- One side wall of the box that keeps a boat's electronics dry.
- The crew reads the autopilot's lights from outside, so the wall must let light through without baring the electronics to full sun.
- Datum: the box's lower front corner; y runs aft, z up.
- The box is 145 mm long. Its floor, front and back end against this wall's inner face.
- A lid frame rests on the top edge, which starts at z = 108 and rises aft at 19°.
- Two M20 cable glands at y = 122, z = 78 and z = 122. Each has a 12 mm thread and a 5 mm locknut, 26 mm across flats.
- An M12 toggle switch at y = 16, z = 70, thrown by hand.
- Loads: a tug on a lead, a thumb on the switch.
- Rain and splash. 10 a year.

I choose smoked acrylic: the lights show through it, it shades what is inside, and it cements to the other walls in watertight seams. The loads are a hand's, so 3 mm is enough, and it leaves most of the gland's 12 mm thread for the nut.

The wall is one flat laser-cut blank. It runs the full 145 mm and covers the ends of front and back, so those stay plain strips and the corner seams lie on flat faces. The top edge climbs from 108 to 158 mm at the lid's 19°, and since that slope runs along the sheet, a square laser cut seats the frame with no bevel.

The gland holes are 20.25 mm and the switch's 12.2 mm, just free of their threads, so the seals cover the gap. At 44 mm apart, the gland nuts, 30 mm over their corners, leave room for a spanner.

CAD program (build123d, mm):

```python
"""Starboard box side, drawn flat on its outer face: the brief's y runs along x here, and its z along y."""

import math
from build123d import *

def tan(degrees):
    return math.tan(math.radians(degrees))


BOX_L = 145
BOX_H = 108
BOX_T = 3
LID_SLOPE = 19
GLAND_LARGE = 20
GLAND_PLAY = 0.25
SWITCH_HOLE = 12.2
STARBOARD_GLANDS = {"battery": (122, 122, GLAND_LARGE), "trunk": (122, 78, GLAND_LARGE)}
SWITCH_AT = (16, 70)


def box_height(y):
    return BOX_H + y * tan(LID_SLOPE)


holes = [(y, z, d + GLAND_PLAY) for y, z, d in STARBOARD_GLANDS.values()] + [(*SWITCH_AT, SWITCH_HOLE)]

with BuildPart() as side:
    with BuildSketch():
        Polygon((0, 0), (BOX_L, 0), (BOX_L, box_height(BOX_L)), (0, BOX_H), align=None)
    extrude(amount=BOX_T)
    for y, z, diameter in holes:
        with Locations((y, z)):
            Hole(diameter / 2)

result = side.part
```
